The tank of a spraying drone holds 10 litres of pesticide or fertiliser and carries the battery and pump. Datum: ground level under the aircraft's centre, nose toward −x.

- Legs: M4 bolts at x ±64, y ±139, z 330, on side faces that lean inward 19 degrees toward the top.
- Battery plate: M4 screws at x −58 and 66, y ±93, z 358.
- Pump brackets: M4 screws at x −51.5 and −2.5, y ±41, z 201, from below.
- Filler: a bought 114 mm cap with a 106 × 6 thread. The fuselage above ends at x −164, and filling must be from straight above.
- Drain: a bought cap with a 36 × 4.5 thread, at the lowest point.

At full thrust the legs carry 385 N through it, contents included. The operator should see the level. 3,000 a year.

HDPE resists the chemicals, and in its natural colour the level shows through. Rotational moulding makes the closed shape in one piece, threaded necks included, with a simple mould that suits 3,000 a year. The wall is 3.2 mm.

The sides lie on the legs' leaning planes, so the bolts draw flat faces together. A raised deck across the top carries the battery plate. A spout carries the filler forward to x −240; the cap's edge ends at −184, clear of the fuselage. At the bottom, a sump 12 mm below the floor leads the last liquid to the drain. By estimate it holds 10.4 litres up to the foot of the filler neck.

Each of the twelve fixing points is a blind pocket, 5.5 mm wide and 10 mm deep, for a self-tapping M4 insert. The wall stays closed behind it, so no screw can leak. The legs' load is about 96 N a bolt.

The part in FreeCAD (millimetres):

```python
"""Tank."""

import math
import FreeCAD as App
import Part
from FreeCAD import Vector

X, Y, Z = Vector(1, 0, 0), Vector(0, 1, 0), Vector(0, 0, 1)
BOTH = (1, -1)
CORNERS = ((1, 1), (-1, 1), (-1, -1), (1, -1))
SKID_Y = 266
SKID_CAP_D = 28
SKID_Z = SKID_CAP_D / 2
LEG_X = 64
LEG_SPLAY = 19
CARRIER_AT = 340
CARRIER_PAD = 16
TANK_WALL, TANK_EDGE, TANK_BLEND, TANK_TOP, TANK_LOW, SUMP_LOW = 3.2, 9, 4, 353, 201, 189
BOSS_T = 1.5
POCKET_D, POCKET_L = 5.5, 10  # the rotational mould holds no inserts, so they are screwed into blind pockets of the wall
TANK_SIDE_VIEW = [(-126, TANK_LOW), (89, TANK_LOW), (158, 268), (158, 296), (148, TANK_TOP), (-150, TANK_TOP), (-171, 338), (-171, 223)]
TANK_BILGE = [(55, TANK_LOW), (151, 298)]
TANK_CORNERS = [[(158, 122), (118, 150)], [(-126, 150), (-171, 122)]]
SHOULDER_TOP = 358
SHOULDER_SIDE_VIEW = [(-118, 315), (126, 315), (126, 338), (106, SHOULDER_TOP), (-98, SHOULDER_TOP), (-118, 338)]  # from side to side, under the battery
FILLER_X, FILLER_Z, FILLER_TILT, SPOUT_R = -240, 343, 3, 64
SPOUT_SIDE_VIEW = [(-304, 313), (-206, 237), (-140, 218), (-140, 340)]
SUMP_SIDE_VIEW, SUMP_HALF = [(-118, 260), (-207, 260), (-204, SUMP_LOW), (-137, SUMP_LOW), (-105, 208), (-105, 260)], 45
FILLER_D, FILLER_H, FILLER_HOLE = 102, 34, 92
OUTLET_X, OUTLET_D, OUTLET_H, OUTLET_HOLE = -170, 33, 16, 26
NECK_BLEND = 0.5
FILLER_PITCH, OUTLET_PITCH, THREAD_TURNS = 6, 4.5, 1.5  # moulded threads, a third of their pitch deep
THREAD_DEPTH, THREAD_CREST, THREAD_FLANK, THREAD_LEAD_IN = 1 / 3, 0.22, 20, 0.45  # in pitches; the flank in degrees
BATTERY_X = 4
TRAY_SCREWS = [(62 * x, 93 * y) for x, y in CORNERS]
BRACKET_X = -27
BRACKET_SCREWS = [(BRACKET_X + 24.5 * x, 41 * y) for x, y in CORNERS]


def on(point, way=Z):
    """The place at a point whose z axis points that way."""
    return App.Placement(point, App.Rotation(Z, way))


def leg_place(x, side):
    """On the skid's axis: z runs up the leg, y points outward."""
    return App.Placement(Vector(x, side * SKID_Y, SKID_Z), App.Rotation(Z, 90 - 90 * side) * App.Rotation(X, LEG_SPLAY))


FILLER = App.Placement(Vector(FILLER_X, 0, FILLER_Z), App.Rotation(Y, -FILLER_TILT))
OUTLET = App.Placement(Vector(OUTLET_X, 0, SUMP_LOW), App.Rotation(X, 180))
TANK_BOSSES = ([leg_place(x * LEG_X, side) * on(Vector(0, -CARRIER_PAD - BOSS_T, CARRIER_AT), Y) for x, side in CORNERS]
               + [on(Vector(BATTERY_X + x, y, SHOULDER_TOP)) for x, y in TRAY_SCREWS]
               + [on(Vector(x, y, TANK_LOW), -Z) for x, y in BRACKET_SCREWS])
NECKS = ((FILLER, FILLER_D, FILLER_H, FILLER_PITCH, FILLER_HOLE), (OUTLET, OUTLET_D, OUTLET_H, OUTLET_PITCH, OUTLET_HOLE))
TANK_HOLES = [Part.makeCylinder(opening / 2, TANK_WALL + 3, Vector(0, 0, height - TANK_WALL - 3)).transformed(place.toMatrix())
              for place, _, height, _, opening in NECKS]


def facets(points, u, v):
    """The outward planes through an outline that runs anticlockwise in the view with axes u and v."""
    return [on(u * a + v * b, u * (d - b) - v * (c - a)) for (a, b), (c, d) in zip(points, points[1:])]


def faceted(planes, inset, spout=False):
    """A convex body behind the planes, with round edges."""
    if spout:
        r = SPOUT_R - TANK_EDGE
        sides = Part.makePolygon([Vector(FILLER_X, -r, 0), Vector(0, -r, 0), Vector(0, r, 0), Vector(FILLER_X, r, 0)])
        end = Part.Arc(Vector(FILLER_X, r, 0), Vector(FILLER_X - r, 0, 0), Vector(FILLER_X, -r, 0)).toShape()
        body = Part.Face(Part.Wire(sides.Edges + [end])).extrude(Z * 400)
    else:
        body = Part.makeBox(900, 900, 900, Vector(-450, -450, -450))
    beyond = Part.makeBox(3000, 3000, 3000, Vector(-1500, -1500, -TANK_EDGE))
    for plane in planes:
        body = body.cut(beyond.transformed(plane.toMatrix()))
    return Part.makeSolid(body.Solids[0].makeOffsetShape(TANK_EDGE - inset, 1e-4, inter=True, join=0))


def thread_ridge(d, pitch, mouth):
    """The ridge on a neck of that diameter whose mouth is at that height."""
    depth, slope, crest = THREAD_DEPTH * pitch, math.tan(math.radians(THREAD_FLANK)), THREAD_CREST * pitch
    z, tip, root = mouth - (THREAD_LEAD_IN + THREAD_TURNS) * pitch, d / 2 + depth, d / 2 - 0.4
    foot = crest / 2 + (tip - root) * slope
    profile = [(root, -foot), (tip, -crest / 2), (tip, crest / 2), (root, foot), (root, -foot)]
    section = Part.makePolygon([Vector(r, 0, h) for r, h in profile])
    helix = Part.makeHelix(pitch, THREAD_TURNS * pitch, d / 2)
    ridge = Part.Wire(helix).makePipeShell([section], True, True)
    ridge.rotate(Vector(0, 0, 0), Z, 90)
    ridge.translate(Z * z)
    return ridge


def neck_form(d, height, inset):
    r, blend = d / 2 - inset, NECK_BLEND + inset
    profile = [(r, blend - inset), (r, height - inset), (0, height - inset), (0, -inset - 1),
               (r + blend + 1, -inset - 1), (r + blend + 1, -inset), (r + blend, -inset)]
    outline = Part.makePolygon([Vector(a, 0, z) for a, z in profile])
    bulge = blend * (1 - math.sqrt(0.5))
    root = Part.Arc(Vector(r + blend, 0, -inset), Vector(r + bulge, 0, bulge - inset), Vector(r, 0, blend - inset)).toShape()
    return Part.Face(Part.Wire(outline.Edges + [root])).revolve(Vector(0, 0, 0), Z, 360)


def tank_form(inset):
    belly, sump, shoulder = (facets(view, X, Z) for view in (TANK_SIDE_VIEW + TANK_SIDE_VIEW[:1], SUMP_SIDE_VIEW, SHOULDER_SIDE_VIEW + SHOULDER_SIDE_VIEW[:1]))
    for side, boss in zip(BOTH, TANK_BOSSES[0:3:2]):
        belly += [boss] + facets(TANK_BILGE, Y * side, Z) + [facets(corner, X, Y * side)[0] for corner in TANK_CORNERS]
        sump += facets([(SUMP_HALF - 3, SUMP_LOW), (SUMP_HALF, 260)], Y * side, Z)
        shoulder.append(boss)
    bodies = [faceted(belly, inset), faceted(facets(SPOUT_SIDE_VIEW, X, Z) + [FILLER], inset, spout=True), faceted(sump, inset)]
    raised = [faceted(shoulder, inset)] + [neck_form(d, height, inset).transformed(place.toMatrix()) for place, d, height, *_ in NECKS]

    pocket = Part.makeCylinder(POCKET_D / 2 + inset, POCKET_L + inset, Vector(0, 0, -POCKET_L - inset))
    pocket = pocket.makeFillet(1.5 + inset, [e for e in pocket.Edges if e.CenterOfMass.z < -POCKET_L - inset + 0.01])

    form = bodies[0].multiFuse(bodies[1:]).removeSplitter()
    form = form.makeFillet(TANK_BLEND + inset, [e for e in form.Edges if e.Length > 0.1])
    form = form.multiFuse(raised).removeSplitter()
    if not inset:
        ridges = [thread_ridge(d, pitch, height).transformed(place.toMatrix()) for place, d, height, pitch, _ in NECKS]
        form = form.multiFuse(ridges).removeSplitter()
    return form.cut([pocket.transformed(boss.toMatrix()) for boss in TANK_BOSSES])


outside, inside = tank_form(0), tank_form(TANK_WALL)
tank = outside.cut(inside).cut(TANK_HOLES)

result = tank
Part.show(result)
```
